- Job: lifts an underwater cleaning crawler so that it weighs about 60 N in water. Without this part it weighs about 150 N.
- Datum: centre of the flat frame top, x forward, z up.
- Four upright 12 mm posts at (133, ±128) and (-133, ±148) clamp it down. They screw into lugs 12.7 mm high, 84 x 31 mm, which stand on the frame along y = ±138.
- A pump housing, 100 mm across, rises at (133, 0) to z = 45 and must stay reachable from above.
- A 57 mm hose rises at (14, 34) and turns about its own axis.
- A 12 mm tether drops past the rear, between x = -150 and -165 and y = 85 and 107. It must go in sideways, with its plug on.
- Room: 620 x 520 mm in plan.
- Water to 15 m depth, contaminated; wiped clean afterwards.
- 12 a year.

The slab must give about 90 N of net lift. Rigid closed-cell PVC foam of 150 kg/m³ gives 8.3 N a litre, so it takes 10.8 litres. A plan of 560 x 420 mm at 55 mm thick holds that after all cut-outs.

It is routed from sheet, underside first, and then gets a white polyurethane skin that can be wiped. Corners have 8 mm radii and the outer top edge 3 mm.

Four pockets of 90 x 36 mm, 12.7 mm deep, swallow the lugs, so the underside lies flat on the frame. The post holes are 12.5 mm. The pump opening is 112 mm, 6 mm clear all round, and the hose opening is 70 mm. A notch open to the rear lets the tether in sideways. The middle is also set back between the wings, by 20 mm in front and 58 mm behind.

CAD program (CadQuery, mm):

```python
"""Buoyancy slab. Rigid closed-cell PVC foam under a white polyurethane skin."""

import cadquery as cq

SLAB_L, SLAB_W, SLAB_T = 560, 420, 55
SLAB_CORNER, SLAB_EDGE = 8, 3
WING_Y = 113
DECK_REAR, DECK_FRONT = -222, 260
NOTCH_X, NOTCH_Y = -138, 72
PUMP_X, PUMP_OPENING = 133, 112
HOSE_X, HOSE_Y, HOSE_OPENING = 14, 34, 70
POST_X = 133
POST_OFFSET = 10
POST_HOLE = 12.5
LUG_T = 12.7
LUG_R = 8
LUG_EYE_R = 13
LUG_ROOM_L, LUG_ROOM_W, LUG_ROOM_R = 90, 36, 9
PLATE_IN = 134
PLATE_T = 8
PLATE_MID = PLATE_IN + PLATE_T / 2
SIDES = (-1, 1)
POSTS = [(end * POST_X, side * (PLATE_MID - end * POST_OFFSET)) for side in SIDES for end in SIDES]
LUGS = [(end * POST_X, side * (PLATE_MID - end * (POST_OFFSET + LUG_EYE_R - LUG_R) / 2)) for side in SIDES for end in SIDES]


x, y = SLAB_L / 2, SLAB_W / 2
plan = [(-x, -y), (x, -y), (x, -WING_Y), (DECK_FRONT, -WING_Y), (DECK_FRONT, WING_Y), (x, WING_Y), (x, y), (-x, y), (-x, WING_Y),
        (NOTCH_X, WING_Y), (NOTCH_X, NOTCH_Y), (DECK_REAR, NOTCH_Y), (DECK_REAR, -WING_Y), (-x, -WING_Y)]

lug_rooms = (
    cq.Workplane("XY")
    .pushPoints(LUGS)
    .rect(LUG_ROOM_L, LUG_ROOM_W)
    .extrude(LUG_T)
    .edges("|Z")
    .fillet(LUG_ROOM_R)
)

slab = (
    cq.Workplane("XY")
    .polyline(plan)
    .close()
    .extrude(SLAB_T)
    .edges("|Z")
    .fillet(SLAB_CORNER)
    .faces(">Z")
    .edges()
    .fillet(SLAB_EDGE)
    .faces(">Z")
    .workplane(origin=(0, 0, SLAB_T))
    .pushPoints([(PUMP_X, 0)])
    .hole(PUMP_OPENING)
    .pushPoints([(HOSE_X, HOSE_Y)])
    .hole(HOSE_OPENING)
    .pushPoints(POSTS)
    .hole(POST_HOLE)
    .cut(lug_rooms)
)

result = slab
```
